A hand plane's cutter is clamped by a cap that a thumb-operated cam forces up at one end; the cam opens and shuts several times a day, 20,000 planes a year. Its 3 mm pin turns in the cap's ears, which stand 7.4 mm apart. From the pin's axis, the gap between the ears is closed 5.5 mm ahead, and the cap ends 5.5 mm behind. Shut, the cam must rest on a steel leaf 6.62 mm below the axis with 400 N and stay there by itself; each 0.1 mm of extra lift adds about 110 N. Opened, it must free at least 1 mm. The thumb should not need more than 50 N, and a finger must get under the lever, with the cutter's face 8.9 mm below the axis.

To stay shut, the cam has to pass a high point and land on a flat. The lobe is a circle of 4.72 mm radius set 2 mm off the axis, so it reaches 6.72 mm at most. It stops 18° past that on a flat at 6.62 mm. The 0.10 mm between them lifts the force to about 510 N, which must be overcome to open it.

Opened by 100°, the round hub of 5.1 mm radius faces the leaf and frees 1.5 mm.

The thumb pushes about 30 mm from the axis. With friction of 0.15, rubbing takes 0.15 × 510 × (6.7 + 1.5) / 30 = 21 N, and the climb adds a little.

The hub is 7 mm wide between the ears. Behind them the lever widens to a leaf of 17.5 mm, whose tip stays 4 mm above the cutter for a finger. Such a shape suits investment casting in steel; it is nickel plated, and its hole is reamed to 2.98 mm to grip the pin.

CAD program (CadQuery, mm):

```python
"""Cam lever."""

import math

import cadquery as cq

PIN_TIGHT = 2.98
CHIP_T = 1.9
CAM_Z = 8.9
CAM_W = 7
CAM_HUB, CAM_BACK, CAM_L, CAM_LEAF_W = 5.1, 4.4, 33.5, 17.5
CAM_THROW = 2
CAM_PAST = 18
SPRING_T = 0.38


def cam_casting():
    """The cam lever about its pivot, shut: the lobe has passed centre and the flat behind it has landed."""
    past = math.radians(CAM_PAST)
    lobe_x, lobe_z = -CAM_THROW * math.sin(past), -CAM_THROW * math.cos(past)
    flat = CHIP_T + SPRING_T - CAM_Z
    lobe_r = lobe_z - flat

    # where the lobe runs into the hub, on the side away from the lever
    along = (CAM_HUB**2 - lobe_r**2 + CAM_THROW**2) / (2 * CAM_THROW)
    aside = math.sqrt(CAM_HUB**2 - along**2)
    meet = (
        (along * lobe_x + aside * lobe_z) / CAM_THROW,
        (along * lobe_z - aside * lobe_x) / CAM_THROW,
    )
    diagonal = lobe_r * math.sqrt(0.5)

    cam = (
        cq.Workplane("XZ")
        .moveTo(0, CAM_BACK)
        .spline(
            [(12, 5.5), (22, 5.5), (30, 1.5), (CAM_L + 0.5, -4)],
            tangents=[(1, 0), (0.4, -1)],
            includeCurrent=True,
        )
        .lineTo(CAM_L - 1.3, -4.8)
        .spline(
            [(28.5, 0.3), (21, 3.3), (12, 2.4), (7, -1.8), (5, flat)],
            includeCurrent=True,
        )
        .lineTo(lobe_x, flat)
        .threePointArc((lobe_x - diagonal, lobe_z - diagonal), meet)
        .threePointArc(
            (-CAM_HUB * math.cos(math.radians(30)), CAM_HUB * math.sin(math.radians(30))),
            (-math.sqrt(CAM_HUB**2 - CAM_BACK**2), CAM_BACK),
        )
        .close()
        .extrude(CAM_LEAF_W, both=True)
    )

    # the leaf for the thumb
    leaf = (
        cq.Workplane("XY")
        .moveTo(-7, 0)
        .lineTo(-7, CAM_W / 2)
        .lineTo(6.5, CAM_W / 2)
        .spline(
            [(14, 6), (22.5, CAM_LEAF_W / 2), (30, 5.8), (CAM_L, 0)],
            tangents=[(1, 0), (0, -1)],
            includeCurrent=True,
        )
        .mirrorX()
        .extrude(10, both=True)
    )
    return cam.intersect(leaf)


pin = cq.Workplane("XZ").circle(PIN_TIGHT / 2).extrude(CAM_LEAF_W, both=True)

result = cam_casting().cut(pin)
```
